The fixed front of a baby crib ends in this rail. Above it a bar slides on two upright steel rods and, when lowered, lies on the rail.

What it meets, measured from mid-length:
- Two posts, with faces 1200 mm apart. A 7 x 70 mm self-threading screw through each reaches 48 mm into the rail's end, on its centre, and wants a 5 mm pilot.
- Nine upright slats below, 25 x 12 mm with round edges, at 123 mm pitch. Each needs 15 mm of glued entry.
- Two 6.35 mm rods, 574 mm out on each side, whose feet must stand in the rail without fastening. They are held at the top by other parts.
- The bar, 20 mm wide, which needs a flat rest.

A push on the middle slat brings 125 N sideways at mid-length. The rail is used indoors and wiped damp. 20,000 are made a year, with no hand fitting.

A straight beech strip, 20 x 28 mm with 3 mm edges, gives the bar a rest of its own width. It is sawn to 1200 mm, mortised on the router, turned over for the rods' seats, bored at its ends and painted white.

The height has to hold three sets of holes. Slat mortises take 15.5 mm from below. The rod seats take 8 mm from above and lie well outside the last mortise. The end pilots run 50 mm in at mid-height, passing under the rod seats with 3.5 mm of wood between, and stop 12 mm short of the last mortise.

The seats are 6.8 mm across, so a 6.35 mm rod drops in by hand. The mortises are 25.2 x 12.2 mm with round ends, and leave 3.9 mm cheeks.

Sideways, 125 N at mid-span gives 37.5 Nm. At the middle mortise, counting nothing for the glued slat, the section is about 1560 mm³, so the stress is 24 MPa. Beech breaks at about 105 MPa.

Nine slats at 123 mm pitch would stand 98 mm apart, where EN 716 allows 65 mm, and a child could be trapped. So the rail has 13 mortises at 87.5 mm pitch, which leave gaps of 62.5 mm, also beside the posts. The designers of the rail at the slats' feet and of the crib's rear side are asked for the same 13, and the base's screws into the lower rails must move to 306 mm from mid-length, clear of the new mortises.

At the posts' present screw holes, the raised bar leaves a gap of 90 mm above the rail, 25 mm too much, and a child can push the bar up another 6 mm. The posts' designer is asked to bore the holes for this rail 35 mm higher, which leaves 55 mm, and 61 mm with the bar pushed up. The designers of the front slats and the rods are asked to make the slats 35 mm longer and the rods 35 mm shorter. The bar then drops 55 mm instead of 90, and the rail's own shape stays the same.

The model, in CadQuery:

```python
"""Front top rail, drawn upside down: the slats' mortises open at +Z, the rods' seats at -Z."""

import cadquery as cq

INSIDE_L = 1200
EDGE_R = 3
POST_T = 22
RAIL_T = 20
RAIL_H = 28
SLAT_W, SLAT_T = 25, 12
SLATS, SLAT_PITCH = 13, 87.5  # leaves gaps of 62.5, where EN 716 allows 65: wider ones can trap a child
SLAT_ENTRY, GLUE_GAP, MORTISE_ROOM = 15, 0.2, 0.5
CONFIRMAT_L = 70
PILOT_D = 5
PILOT_ROOM = 2
ROD_OFFSET = 26
ROD_X = INSIDE_L / 2 - ROD_OFFSET
ROD_SEAT_D = 6.8
ROD_SEAT_DEPTH = 8
SLAT_XS = [(i - (SLATS - 1) / 2) * SLAT_PITCH for i in range(SLATS)]
SIDE_PILOT = CONFIRMAT_L - POST_T + PILOT_ROOM


def strip(length, height):
    """Moulded rail stock along x."""
    return cq.Workplane("XY").box(length, RAIL_T, height).edges("|X").fillet(EDGE_R)


def mortises(face, places, w=SLAT_W, t=SLAT_T, entry=SLAT_ENTRY):
    """The row of round-ended pockets under a face, to be cut away."""
    return (
        face.pushPoints([(x, 0) for x in places])
        .slot2D(w + GLUE_GAP, t + GLUE_GAP)
        .extrude(-entry - MORTISE_ROOM)
    )


def end_pilots(length, depth, z=0):
    """The confirmats' pilot holes in both ends of a rail, to be cut away."""
    pilot = cq.Workplane("YZ", origin=(length / 2, 0, z)).circle(PILOT_D / 2).extrude(-depth)
    return pilot.mirror("YZ", union=True)


def make_rear_top_rail():
    top = cq.Workplane("XY", origin=(0, 0, RAIL_H / 2))
    return (
        strip(INSIDE_L, RAIL_H)
        .cut(mortises(top, SLAT_XS))
        .cut(end_pilots(INSIDE_L, SIDE_PILOT))
    )


rail = (
    make_rear_top_rail()
    .faces("<Z")
    .workplane(origin=(0, 0, 0))
    .pushPoints([(-ROD_X, 0), (ROD_X, 0)])
    .hole(ROD_SEAT_D, ROD_SEAT_DEPTH)
)

result = rail
```
